Covers the power connection on top of a servo motor and holds its cable; 60,000 a year. x is from the motor's mounting face, heights from the top flat, sideways from its middle, seen from the rear.

- Cable, 6 mm: enters from the front, 3 mm right, axis 5.1 mm up. The housing's cradle supports it at x 75.2, in a groove whose bottom is 2.6 mm up; the hood must press it down there.
- Rubber grommet round the cable: arch 7.8 mm wide, 3 mm long, of which the rear 1.5 mm is a flange 9.8 mm wide, behind the hood's wall.
- Rubber pad under the rim, 1.5 mm thick, to be squeezed by 20%.
- Front M2 threads: x 67.9, 8.6 mm right and 2.6 mm left, in bosses 3.1 mm high.
- Rear M2 threads: x 87.4, 6.9 mm either side, on a face 0.24 mm below the flat that falls 1° rearward.
- Earth lug with its screw, and cores inside, 7.5 mm high, x 74 to 87; from x 74.5 to 76 they stay under 7 mm.
- A removable cover starts at x 90.5.
- Height limit 20 mm. 100 °C, IP55.

The cable's pull ends in this hood, so it is screwed down at both ends: two M2 screws at the rear, and two in ears beside the cable, just ahead of the clamp.

Inside, a rib runs from wall to wall above the cradle. Its 3.5 mm radius presses 0.5 mm into the jacket, as the cradle does from below. The ears seat on the housing's bosses and the rear feet on the bracket, so hard stops, not the fitter's hand, set the grip and squeeze the pad from 1.5 to 1.2 mm. The feet lean 1° with the face below them.

Glass-filled PBT, moulded with 1.4 mm walls, stays stiff at 100 °C. The grommet's opening is an arch 7.6 mm wide, open at the rim, so everything draws one way and the hood drops over the cable.

It is 19.3 mm long in the body and 10.8 mm high, and ends at x 89.8, so the cover behind comes off without touching it.

The model, in build123d:

```python
"""Power hood.

The origin is at x 80.15 from the mounting face, on the flat's middle, and at the rim, 1.2 above the top flat; x points rearward, y right, z up.
"""

from math import radians, tan
from build123d import *

HOUSING_END = 85
BAND_INSET = 0.2
BAND_DRAFT = 1
CLEAR = {2: 2.4, 2.5: 2.9, 3: 3.4}  # ISO 273 medium
PAD_T = 1.5
PAD_SQUEEZE = 0.3
FOOT_H = PAD_T - PAD_SQUEEZE
HOOD_FOOT_D = 4.4
HOOD_FRONT, HOOD_BACK, HOOD_W = 70.5, 89.8, 19
HOOD_EAVE, HOOD_H, HOOD_WALL = 7.6, 10.8, 1.4
ROOF_FRONT, ROOF_BACK, ROOF_W = 72.5, 86, 12
HOOD_SCREW_X, HOOD_SCREW_Y, HOOD_SEAT, HOOD_RECESS_R = 87.4, 6.9, 4.8, 2.7
POWER_D = 6
POWER_Y, POWER_Z = 3, 3.9  # the lead enters beside the earth screw
GROMMET_W = 7.8
GROMMET_L = 3
CABLE_GRIP = 0.2
CLAMP_SCREW_X, CLAMP_SCREW_PITCH, CLAMP_BOSS_D, CLAMP_BOSS_H, CLAMP_EAR_T = 67.9, 11.2, 5, 3.1, 4
CLAMP_X, CLAMP_BITE, CLAMP_R, CLAMP_RIB_T, CLAMP_RIB_Z = 75.2, 0.5, 3.5, 1.1, 5.8
UP = (Align.CENTER, Align.CENTER, Align.MIN)
DOWN = (Align.CENTER, Align.CENTER, Align.MAX)
CLAMP_SCREWS = [(CLAMP_SCREW_X, POWER_Y + side * CLAMP_SCREW_PITCH / 2) for side in (1, -1)]
HOOD_X, HOOD_L = (HOOD_FRONT + HOOD_BACK) / 2, HOOD_BACK - HOOD_FRONT
HOOD_SCREWS = [(HOOD_SCREW_X - HOOD_X, side * HOOD_SCREW_Y) for side in (1, -1)]
HOOD_EARS = [(x - HOOD_X, y) for x, y in CLAMP_SCREWS]
CLAMP_EAR_Z = CLAMP_BOSS_H - FOOT_H
GROMMET_PLANE = Plane.YZ.offset(-HOOD_L / 2).shift_origin((-HOOD_L / 2, POWER_Y, 0))


def band_drop(x):
    """How far the bracket's rim lies below the housing's flat."""
    return BAND_INSET + (x - HOUSING_END) * tan(radians(BAND_DRAFT))


def hood_body(wall):
    """The chamfered hood, or with a wall the room inside it."""
    eave, lean = HOOD_EAVE - 0.4 * wall, 2 * HOOD_EAVE * tan(radians(1))
    with BuildPart(mode=Mode.PRIVATE) as body:
        with BuildSketch():
            Rectangle(HOOD_L - 2 * wall, HOOD_W - 2 * wall)
        with BuildSketch(Plane.XY.offset(eave)):
            Rectangle(HOOD_L - 2 * wall - lean, HOOD_W - 2 * wall - lean)
        with BuildSketch(Plane.XY.offset(HOOD_H - wall)), Locations(((ROOF_FRONT + ROOF_BACK) / 2 - HOOD_X, 0)):
            Rectangle(ROOF_BACK - ROOF_FRONT - wall, ROOF_W - wall)
        loft(ruled=True)
    return body.part


def hood_corners(z, r):
    """The two rear corners, rounded about their screws."""
    with BuildSketch(Plane.XY.offset(z), mode=Mode.PRIVATE) as corners:
        with Locations(*[(x + r, y + r * y / abs(y)) for x, y in HOOD_SCREWS]):
            RectangleRounded(4 * r, 4 * r, r)
    return corners.sketch


def grommet_arch(plane, width):
    with BuildSketch(plane, mode=Mode.PRIVATE) as arch:
        with BuildLine():
            top = ThreePointArc((width / 2, POWER_Z), (0, POWER_Z + width / 2), (-width / 2, POWER_Z))
            Polyline(top @ 1, (-width / 2 - 0.25, 0), (width / 2 + 0.25, 0), top @ 0)
        make_face()
    return arch.sketch


def clamp_rib():
    """The upper jaw of the cable clamp, from wall to wall"""
    with BuildPart(mode=Mode.PRIVATE) as rib:
        with BuildSketch(Plane.XY.offset(CLAMP_RIB_Z)), Locations((CLAMP_X - HOOD_X, 0)):
            Rectangle(CLAMP_RIB_T, HOOD_W)
        extrude(amount=HOOD_H - CLAMP_RIB_Z, taper=-1)
        with Locations((CLAMP_X - HOOD_X, POWER_Y, POWER_Z + POWER_D / 2 - CLAMP_BITE - CLAMP_R)):
            Cylinder(CLAMP_R, 2 * CLAMP_RIB_T, rotation=(0, 90, 0), mode=Mode.SUBTRACT)
    return rib.part


def hood_room():
    with BuildPart(mode=Mode.PRIVATE) as room:
        add(hood_body(HOOD_WALL))
        extrude(hood_corners(0, HOOD_RECESS_R + 1.1), HOOD_H, taper=-1, mode=Mode.SUBTRACT)
        # Arch that squeezes the grommet
        extrude(grommet_arch(GROMMET_PLANE, GROMMET_W - CABLE_GRIP), GROMMET_L)
        add(clamp_rib(), mode=Mode.SUBTRACT)
    return room.part


with BuildPart() as hood:
    add(hood_body(0))
    extrude(hood_corners(HOOD_SEAT, HOOD_RECESS_R), HOOD_H, taper=-1, mode=Mode.SUBTRACT)
    # Ears for the clamp screws seat on the housing's bosses, which set the squeeze of jacket, grommet and pad
    with BuildSketch(Plane.XY.offset(CLAMP_EAR_Z)), Locations(*HOOD_EARS), Locations((CLAMP_BOSS_D / 2, 0)):
        SlotCenterToCenter(CLAMP_BOSS_D, CLAMP_BOSS_D)
    extrude(amount=CLAMP_EAR_T, taper=1)
    with Locations((0, 0, CLAMP_EAR_Z)), Locations(*HOOD_EARS):
        Cone(CLEAR[2] / 2, CLEAR[2] / 2 + 0.05, CLAMP_EAR_T, align=UP, mode=Mode.SUBTRACT)
    add(hood_room(), mode=Mode.SUBTRACT)
    # Feet stand on the bracket's drafted rim and set the pad's squeeze
    sole = FOOT_H + band_drop(HOOD_SCREW_X)
    with Locations(*[Location((x, y, -sole), (0, BAND_DRAFT, 0)) for x, y in HOOD_SCREWS]):
        Cone(HOOD_FOOT_D / 2 - 0.1, HOOD_FOOT_D / 2, sole + 0.2, align=UP)
    with Locations(*HOOD_SCREWS):
        Cone(CLEAR[2] / 2, CLEAR[2] / 2 + 0.05, HOOD_SEAT, align=UP, mode=Mode.SUBTRACT)
        Cylinder(CLEAR[2] / 2, 2 * sole, align=DOWN, mode=Mode.SUBTRACT)

result = hood.part
```
